At each end of its travel, a robot's elbow is stopped by an 8 mm steel pin that runs in a curved groove, and the last contact should be cushioned at teaching speed. The groove has a 43 mm centre radius, is 10 mm wide and 7 mm deep with round ends, and the pin reaches 6.5 mm into it. Contact must begin with the pin 91° from mid-travel; beyond that the groove can run on for up to 45 mm. The drive can push with 82 N m, grease may be present, and 600 are needed yearly.

The pin pushes with 82 / 0.043 = 1.9 kN, so the cushion must be hard and well enclosed. I cut it from 6 mm sheet of 90 Shore A nitrile rubber, which stands grease. A laser follows the curve without a tool.

The pad fills the groove's 10 mm width and has the same round ends, so the walls and the groove's end hold it on three sides. It is 28 mm long on the curve, which gives about 260 mm² of floor for the glue. At 6 mm thick it stays 1 mm below the groove's edge and has some room to bulge.

The pin meets 5.5 mm of its height. At full push that is 1,900 / (8 × 5.5) = 43 MPa, even with the rubber pressed round the pin, and I don't count on the pad to survive that often. It is meant for slow overruns, and its life is still to be tested.

CAD program (OpenSCAD, mm):

```openscad
// Elbow pad.

$fn = 96;

ELBOW_STOP_R = 43;
wide = 10;
pad = [28, 6];  // length along the arc, height

// Degrees between the centres of the pad's two round ends
pad_span = (pad[0] - wide) / ELBOW_STOP_R * 180 / PI;

// Points along an arc, without its last one
function arc(centre, r, from, to, steps = $fn / 2) =
    [for (i = [0 : steps - 1])
        let (a = from + (to - from) * i / steps)
        centre + r * [cos(a), sin(a)]];

// A slot of the given width, bent around the origin and centred on +x
module slot_arc(r, span, width) {
    half = span / 2;
    polygon(concat(
        arc([0, 0], r + width / 2, -half, half),
        arc(r * [cos(half), sin(half)], width / 2, half, half + 180),
        arc([0, 0], r - width / 2, half, -half),
        arc(r * [cos(half), -sin(half)], width / 2, 180 - half, 360 - half)
    ));
}

translate([-ELBOW_STOP_R, 0, 0])
    linear_extrude(height = pad[1])
        slot_arc(ELBOW_STOP_R, pad_span, wide);
```
